- Role: hangs from a clamp's jaw bar and backs the lower courses of a gripped pack of blocks.
- Upper end: lies in an upright slot of the bar, 50.6 mm wide and 10 mm deep, flush with the bar's face. Two M8 threads in the slot, 26 mm apart. Heights count down from the upper thread; the bar ends at 43 mm.
- Lower end: carries a contact pad with two M8 threads at 203 and 265 mm; the pad's lower edge is at 281 mm.
- Load: if the pack leans on the pads alone, 1.2 kN at the middle of each, pushing toward the slot's floor.
- Abrasive dust and scraping blocks.
- Two for each arm, 400 a year.

The slot allows a strip 50 mm wide and 10 mm thick, so strength has to come from the steel. The pad's middle is 185 mm below the bar's lower edge, where the strip bends most: 1,200 × 185 / (50 × 10² / 6) = 266 MPa. Mild S235 would stay bent; S355 holds with a third in hand. The pad's middle gives about 3 mm at that load.

The strip is 292 mm long, from 11 mm above the upper screw to the pad's lower edge. Four 9 mm holes take M8 screws, two into the bar and two from behind into the pad. The slot's walls keep the strip upright, so the screws needn't locate it.

It is a flat outline with holes, so one laser cut makes it. Corners of 3 mm and deburring take off the sharp edges, and zinc guards it where paint would be scraped away.

The part in CadQuery (millimetres):

```python
"""Finger. z points up, and the bar's upper thread lies at z = -104; the slot's floor is at y = 0."""

import cadquery as cq

CLEAR = {3: 3.4, 4: 4.5, 5: 5.5, 6: 6.6, 8: 9, 10: 11, 12: 13.5, 16: 17.5}

BEAM_TOP = -93
FINGER = (50, 10, 292)
FINGER_BOLTS = (-104, -130)
PAD_BOLTS = (-307, -369)


result = (
    cq.Workplane("XZ", origin=(0, FINGER[1], BEAM_TOP - FINGER[2] / 2))
    .rect(FINGER[0], FINGER[2])
    .extrude(FINGER[1])
    .edges("|Y")
    .fillet(3)
    .copyWorkplane(cq.Workplane("XZ"))
    .pushPoints([(0, z) for z in FINGER_BOLTS + PAD_BOLTS])
    .hole(CLEAR[8])
)
```
